This plate is the lower half of a small survey aircraft's frame. It ties four arms together and carries the camera. Datum: centre of the frame, x aft, y right; mm.

- Arm clamps on top, M2.5 bolts in every quarter at (24.6, 37.7), (37.7, 24.6), (53.6, 66.6), (66.6, 53.6).
- M3 standoffs at (±68, ±37) and (±96, ±37).
- Side rails, M2.5, at (±38, ±69); door block, M2.5, at (99.5, ±6.5).
- Camera dampers with 7 mm necks, made for 2 mm sheet, at (±41, 0) and (0, ±37); camera stops, M3, at (-43, -15) and (43, 15).
- Motor wires dip through the plate's level at x -86 to -72, |y| up to 22. Two camera leads rise at (±10, 56); two more pass through the plate's level at (-62, 0) and (71, -4).
- Room: |y| below 76, narrowing from |x| = 45 to 56 at |x| = 110.
- An arm at full thrust puts 181 N in the plate's plane; a hard landing presses 430 N up at an outer clamp bolt.
- 120 a year.

Everything here is a hole pattern in one plane, so I rout and drill the plate from flat sheet. Phenolic laminate doesn't conduct, which suits bare joints and motor wires nearby. The dampers fix the thickness at 2 mm. Over a clamp's 25 mm width, less two bolt holes, 181 N is about 5 MPa; bending in a hard landing is the larger load, and is to be tested.

The outline reaches y = 73.5 to take the rails and outer clamps, and tapers towards both ends with the room. Between the arms it draws in to y = 50. That leaves 9.5 mm outside each side damper's hole, and the camera leads pass at y = 56 without a slot.

A 40 x 56 mm window at each end, centred on x = ±73, lets the motor wires dip through at the front, and a camera lead pass at either end. A 56 mm round window in the middle takes out about 7 g. Between the windows stands a 25 mm web, which holds the fore and aft dampers with at least 8.5 mm on either side. Outer corners are rounded to 4 mm and the end windows' to 8 mm, so that no notch starts a crack.

CAD program (CadQuery, mm):

```python
"""Lower plate."""

import math
import cadquery as cq

ROTORS = {"front left": (225, -1, 105), "front right": (135, 1, 57), "rear right": (45, -1, 121), "rear left": (315, 1, 49)}  # arm bearing, hand (1: anticlockwise), blade bearing
ARM_ANGLES = [arm for arm, _, _ in ROTORS.values()]
M2_5_CLEAR, M3_CLEAR = 2.7, 3.4
DOOR_BOLTS = [(99.5, -6.5), (99.5, 6.5)]
LUG_X = 38
LUG_Y = 69
PLATE_T = 2
PLATE_CORNERS = ((16, 42), (22, 60), (32, 73.5), (45, 73.5), (57, 71.5), (73, 57), (103, 43))  # one quarter
LOWER_WAIST = (19, 50)  # in place of the first corner: the lower plate reaches out over two dampers
PLATE_FILLET, CENTRE_WINDOW_D, END_WINDOW_X, END_WINDOW = 4, 56, 73, (40, 56)
ROOT_CLAMP_R, ARM_CLAMP_R = 44, 85  # along each arm
CLAMP_BOLT = 9.25
STANDOFF_X, STANDOFF_Y = (68, 96), 37
DAMPER_NECK = 7
DAMPER_X, DAMPER_Y = 41, 37  # one at the middle of each side: the camera bounces at 17 Hz and rocks at 30 at most, the rotors turn at 50 to 83
STOP_X = 43
STOP_Y = 15


def polar(radius, bearing, across=0):
    """The point at that radius and bearing, moved to its left by across."""
    c, s = math.cos(math.radians(bearing)), math.sin(math.radians(bearing))
    return radius * c - across * s, radius * s + across * c


def four(x, y):
    return [(-x, -y), (-x, y), (x, y), (x, -y)]


CLAMP_BOLTS = [polar(r, a, side * CLAMP_BOLT) for a in ARM_ANGLES for r in (ROOT_CLAMP_R, ARM_CLAMP_R) for side in (-1, 1)]
STANDOFFS = [p for x in STANDOFF_X for p in four(x, STANDOFF_Y)]
CAMERA_DAMPERS = [(-DAMPER_X, 0), (0, -DAMPER_Y), (DAMPER_X, 0), (0, DAMPER_Y)]
CAMERA_STOPS = [(-STOP_X, -STOP_Y), (STOP_X, STOP_Y)]


def frame_plate(waist):
    quarter = [waist, *PLATE_CORNERS[1:]]
    half = [(-x, y) for x, y in reversed(quarter)] + quarter
    end_windows = (
        cq.Workplane("XY")
        .pushPoints([(-END_WINDOW_X, 0), (END_WINDOW_X, 0)])
        .rect(*END_WINDOW)
        .extrude(PLATE_T)
        .edges("|Z")
        .fillet(2 * PLATE_FILLET)
    )
    return (
        cq.Workplane("XY")
        .polyline(half + [(-x, -y) for x, y in half])
        .close()
        .extrude(PLATE_T)
        .edges("|Z")
        .fillet(PLATE_FILLET)
        .cut(end_windows)
        .pushPoints([(0, 0)])
        .circle(CENTRE_WINDOW_D / 2)
        .cutThruAll()
    )


LOWER_PLATE_HOLES = {M2_5_CLEAR: CLAMP_BOLTS + four(LUG_X, LUG_Y) + DOOR_BOLTS, M3_CLEAR: STANDOFFS + CAMERA_STOPS}
holes = {**LOWER_PLATE_HOLES, DAMPER_NECK: CAMERA_DAMPERS}

plate = frame_plate(LOWER_WAIST)
for d, places in holes.items():
    plate = plate.pushPoints(places).circle(d / 2).cutThruAll()

result = plate
```
